The guard round a benchtop robot has a clear pane at each side. This rail joins two upright posts at the bottom and holds the pane's lower edge.

Datum: the rail's middle.

- The posts are 30 mm square and stand 545 mm apart. An M8 screw through each reaches 19.5 mm into the rail, on its axis.
- The pane stands upright over the axis in a glazing strip made for 8 mm slots.
- The 4 mm cable of the guard's light curtain runs along the rail in a slot on the robot's side.
- A tab on the robot keeps the guard in place with two upright M4 studs, 100 mm apart. The pair's centre lies 14.5 mm toward the guard's front, and the studs rise 8 mm past the rail's underside.
- The guard is lowered onto the studs from above.
- Left and right: 240 a year altogether.

Stock 30 mm extruded profile in 6063 matches the posts and already has the 8 mm slot for the glazing strip. I need no die, only a saw, a drill and a tap. The version with two closed faces suits this place: slots face up and toward the robot, and smooth faces lie outside and underneath.

Sawn to 545 mm, the rail fits between the posts. The profile's core bore is 6.8 mm, the tapping size for M8, so each end is simply tapped 22 mm deep for a screw that enters 19.5.

The studs go through 4.5 mm holes in the 3 mm wall underneath. Their pair is off the middle, so a left and a right rail would differ. I drill four holes instead, at 35.5 and 64.5 mm on both sides of the middle. Turned end for end, the same rail then fits either side, for two extra holes.

The part in build123d (millimetres):

```python
"""Low side rail, drawn with its length along z: +y is up in the guard, and +x points to the robot."""

import math
from build123d import *

PITCH = {2: 0.4, 2.5: 0.45, 3: 0.5, 4: 0.7, 5: 0.8, 6: 1, 8: 1.25, 10: 1, 16: 1.5}  # M10 and M16 are fine threads
CLEARANCE = {2: 2.4, 2.5: 2.9, 3: 3.4, 4: 4.5, 5: 5.5, 6: 6.6, 8: 8.5}
STUD_D = 4
GUARD = (815, 635, 621)
PROFILE = 30
SLOT_W, SLOT_LIP, SLOT_ROOM, CORE, CORE_BORE = 8.2, 2.2, 16.5, 11, 6.8  # 30 mm profile with 8 mm slots on two faces
CLOSED_WALL = 3  # the wall's thickness at its other two faces
SIDE_RAIL_L = GUARD[1] - 3 * PROFILE
SIDE_MID = 2 * PROFILE + SIDE_RAIL_L / 2
TAB_Y = 318
TAB_STUDS = 100
UP = (0, 0, 1)
RIGHT = (1, 0, 0)
REAR = (0, 1, 0)
BOTH = (-1, 1)
CUT = Mode.SUBTRACT


def at(point, z=UP, x=None):
    """A place whose z, and x, point the given ways."""
    return Plane(point, x_dir=x or (REAR if abs(Vector(z).X) > 0.5 else RIGHT), z_dir=z).location


def grid(wide, high, centre=(0, 0)):
    return [(centre[0] + u * wide / 2, centre[1] + v * high / 2) for u in BOTH for v in BOTH]


def contour(corners):
    """The face inside the corners (u, v), each with a radius if it has a third number."""
    edges, ends = [], []
    for k, (u, v, *radius) in enumerate(corners):
        here = Vector(u, v)
        if not any(radius):
            ends.append((here, here))
            continue
        back, on = [(Vector(*corners[n % len(corners)][:2]) - here).normalized() for n in (k - 1, k + 1)]
        half = math.acos(back.dot(on)) / 2
        reach = radius[0] / math.tan(half)
        ends.append((here + back * reach, here + on * reach))
        edges.append(Edge.make_three_point_arc(ends[-1][0], here + (back + on).normalized() * radius[0] * (1 / math.sin(half) - 1), ends[-1][1]))
    edges += [Edge.make_line(a[1], b[0]) for a, b in zip(ends, ends[1:] + ends[:1]) if (a[1] - b[0]).length > 1e-6]
    face = Face(Wire(edges))
    return face if face.normal_at().Z > 0 else -face


def outline(corners, mode=Mode.ADD):
    add(contour(corners), mode=mode)


def turned(profile):
    """A body of revolution about z from corners (radius, z)."""
    return Solid.revolve(Plane.XZ * contour(profile), 360, Axis.Z)


def sink_holes(points, way, steps):
    """Holes of the section (diameter, depth), ... from each point along the way."""
    tool = turned([(0, steps[0][1]), *[(d / 2, deep) for d, deep in steps], *[(0, steps[-1][1])] * bool(steps[-1][0])])
    with Locations(*[at(tuple(p), tuple(way)) for p in points]):
        add(tool, mode=CUT)


def drill_point(d, deep):
    return [(d, deep), (0, deep + 0.3 * d)]


def drill(points, way, d, deep, blind=False):
    sink_holes(points, way, [(d, 0), *(drill_point(d, deep) if blind else [(d, deep)])])


def tap(points, way, d, deep, blind=False):
    """A thread at its major diameter; a blind one has the tap drill's hole beyond it."""
    core = d - PITCH[d]
    sink_holes(points, way, [(d, 0), (d, deep), *([(core, deep), *drill_point(core, deep + 1.5 * PITCH[d] + 0.2)] if blind else [])])


def profile_section():
    """The guard's profile, slotted toward +x and +y: its outline and its hollows."""
    edge, lip, room, floor = PROFILE / 2, PROFILE / 2 - SLOT_LIP, SLOT_ROOM / 2, CORE / 2
    open_room, hollow = [[(wall, -room), (room + 1.4, -room), (floor, 1.4 - floor), (floor, floor - 1.4), (room + 1.4, room), (wall, room)] for wall in (lip, edge - CLOSED_WALL)]
    slot = [(edge, -SLOT_W / 2), (lip, -SLOT_W / 2), *open_room, (lip, SLOT_W / 2), (edge, SLOT_W / 2)]
    outside = [(edge, -edge, 2), *slot, (edge, edge, 2), *[(-v, u) for u, v in slot], (-edge, edge, 2), (-edge, -edge, 2)]
    return outside, [[(-u, v) for u, v in hollow], [(v, -u) for u, v in hollow]], [((0, 0), CORE_BORE), *[(p, 3.3) for p in grid(23.2, 23.2)]]


def profile(length):
    outside, hollows, bores = profile_section()
    with BuildPart() as bar:
        with BuildSketch():
            outline(outside)
            for hollow in hollows:
                outline(hollow, CUT)
            for centre, d in bores:
                with Locations(centre):
                    Circle(d / 2, mode=CUT)
        extrude(amount=length / 2, both=True)
    return bar.part


length = SIDE_RAIL_L
tapped = True
studs = sorted({s * (TAB_Y - SIDE_MID + t * TAB_STUDS / 2) for s in BOTH for t in BOTH})
way = REAR

bar = profile(length)
with BuildPart() as rail:
    add(bar)
    for s in BOTH * tapped:
        tap([(0, 0, s * length / 2)], (0, 0, -s), 8, 22)
    if studs:  # holes for the studs of the locating tab
        drill([Vector(0, 0, z) - Vector(way) * PROFILE / 2 for z in studs], way, CLEARANCE[STUD_D], CLOSED_WALL)

result = rail.part
```
